Visitors lean on the edge of a display figure's disc-shaped head, with 100 N straight down at up to 167 mm from its axis. The head's top is a 2.2 mm ABS skin that cannot take this alone. Four equal props must pass the load to a metal plate below and centre the skin.

Heights are from the plate's top, radii from the head's axis. The plate's arms are 22 mm wide and have a 4.5 mm hole at radius 125. The skin's flat top has its inside at 71.9. Its outside slopes from radius 167 at 53.6 to radius 149 at 74.1, with those corners rounded by 16 and 12; its lower edge is at 44.6, with an inside radius of 165.3. A separate side wall stands between plate and skin: its inside comes as near as radius 146 by the plate and 148 at its top, 44.1 up. Don't touch it.

The skin must come off with its props, by screws from below. Make it 40 a year.

The side wall blocks the straight way out to the skin, so the post has a knee. It rises inside the wall, then reaches outward 1 mm above the wall's top edge.

That is a flat shape, and I mill it from 10 mm ABS sheet. A laser would melt the edges of ABS this thick, and the fumes are poisonous. A 6 mm cutter leaves a radius of 3 mm inside the knee, which still clears the wall. ABS also bonds well to the ABS skin. The upper edge follows the skin's inside with 0.2 mm of play at the side, so four posts centre the skin as well as prop it.

The foot is 16 mm wide, centred at radius 125. The outer edge leans from radius 133 to 144 at the knee and clears the wall by about 4 mm.

At worst the load acts 42 mm outside the foot's centre: 4.2 N m on a section of 10 by 16 mm, with the thrust itself, is under 11 MPa. An M4 thread runs up from the foot in a hole 17 mm deep. The post is screwed down first and the skin is glued on it in place, so the fit sets itself.

CAD program (CadQuery, mm):

```python
"""Head post. A knee that stands on the head plate and follows the crown's inside, which it centres and props. x is the head's radius and y the height; the plate's top, from which the brief counts, is at y = 7.9."""

import math
import cadquery as cq

SEAM = 0.5
FIT = 0.2
POST_HOLE = 17
HEAD_R, HEAD_H, HEAD_SEAM = 167.5, 82, 52
CROWN_R, CROWN_SKIRT, CROWN_BLEND, CROWN_EDGE, CROWN_WALL = 149, 9, 16, 12, 2.2
SHEET_T, COATS = 2, 0.1  # room for paint and glue between two faces
CHASSIS_WALL = 1.8
HEAD_POST_R = 125
HEAD_POST_W = 16
HEAD_POST_T = 10
HEAD_POST_KNEE = 144
HEAD_PLATE_T = 4
HEAD_FLOOR = SHEET_T + COATS + CHASSIS_WALL
HEAD_DECK = HEAD_FLOOR + HEAD_PLATE_T


def tan(degrees):
    return math.tan(math.radians(degrees))


CROWN_Z = HEAD_SEAM + SEAM
CROWN = [(HEAD_R + CROWN_Z * tan(3), 0), (HEAD_R - CROWN_SKIRT * tan(3), CROWN_Z + CROWN_SKIRT), (CROWN_R, HEAD_H)]

# The room inside the crown, with its skirt drawn on down to y = 0
room = (
    cq.Workplane("XY")
    .polyline([(0, 0), *CROWN, (0, HEAD_H)])
    .close()
    .offset2D(-CROWN_WALL, "intersection")
    .extrude(HEAD_POST_T / 2, both=True)
    .edges(cq.selectors.NearestToPointSelector((*CROWN[1], 0)))
    .fillet(CROWN_BLEND - CROWN_WALL)
    .edges(cq.selectors.NearestToPointSelector((*CROWN[2], 0)))
    .fillet(CROWN_EDGE - CROWN_WALL)
    .translate((-FIT, 0, 0))
)

inner, outer, knee = HEAD_POST_R - HEAD_POST_W / 2, HEAD_POST_R + HEAD_POST_W / 2, CROWN_Z + SEAM
hole = cq.Workplane("XZ", origin=(HEAD_POST_R, HEAD_DECK, 0)).circle(4 / 2).extrude(-POST_HOLE)

result = (
    cq.Workplane("XY")
    .polyline([(inner, HEAD_DECK), (outer, HEAD_DECK), (HEAD_POST_KNEE, knee), (HEAD_R, knee), (HEAD_R, HEAD_H), (inner, HEAD_H)])
    .close()
    .extrude(HEAD_POST_T / 2, both=True)
    .intersect(room)
    .cut(hole)
)
```
